Eight of these stand between the main deck and the top deck of a racing quadcopter and make room for the battery.

- The decks' facing surfaces are 35 mm apart, and parallel.
- An M3 screw holds each end. The upper one enters 4.5 mm, the lower one 4 or 5 mm depending on the position.
- In a hard landing the lower screw pulls with up to 115 N.
- Propeller tips pass 18.2 mm from the nearest post's axis and need 10 mm of air.
- Every gram counts; the posts are in plain sight and get wet grass on them.
- 24,000 a year.

At 24,000 a year a round part that comes straight off bar is the obvious form. I turn it from 6061-T6, 35 mm long and 5 mm across, and anodise it against wet grass. The nearest propeller then clears it by 15.7 mm.

Each end is tapped 6.5 mm deep, past the longest screw, with the drill running on to 8 mm so the tap has room. At 115 N the 5 mm of engaged thread sees about 5 MPa, so aluminium needs no insert.

Between 1 mm lands at the ends the post narrows in a single arc to 3.8 mm. This saves half a gram a post, or 4 g an aircraft. The arc is shallow enough to leave 0.67 mm of wall outside the last thread. A small chamfer at each end keeps the edge from marking the decks.

The part in FreeCAD (millimetres):

```python
"""Long post."""

import math
import FreeCAD as App
import Part
from FreeCAD import Vector

LONG_POST = 35
POST_D = 5
POST_LAND = 1
LONG_WAIST = 3.8
POST_TAP, POST_DRILL = 6.5, 8  # depths at each end of a long post


def slope(degrees):
    return math.tan(math.radians(degrees))


def revolved(edges):
    """A solid turned about Z from a closed profile in the XZ plane."""
    face = Part.Face(Part.Wire(edges))
    return face.revolve(Vector(0, 0, 0), Vector(0, 0, 1), 360)


def waisted(length, waist):
    """A post that narrows in one arc between a short land at each end."""
    r = POST_D / 2
    points = [(r, POST_LAND), (r, 0.2), (r - 0.2, 0), (0, 0), (0, length), (r - 0.2, length), (r, length - 0.2), (r, length - POST_LAND)]
    outline = Part.makePolygon([Vector(x, 0, z) for x, z in points])
    arc = Part.Arc(Vector(r, 0, length - POST_LAND), Vector(waist / 2, 0, length / 2), Vector(r, 0, POST_LAND))
    return revolved(outline.Edges + [arc.toShape()])


def drilled(points):
    """The solid that a bore with this half profile takes away."""
    return revolved(Part.makePolygon([Vector(r, 0, z) for r, z in points + points[:1]]).Edges)


bore = [(0, 0), (1.5, 0), (1.5, POST_TAP), (1.25, POST_TAP), (1.25, POST_DRILL), (0, POST_DRILL + 1.25 / slope(59))]  # M3
post = waisted(LONG_POST, LONG_WAIST)
post = post.cut(drilled(bore))
post = post.cut(drilled([(r, LONG_POST - z) for r, z in bore]))

result = post
Part.show(result)
```
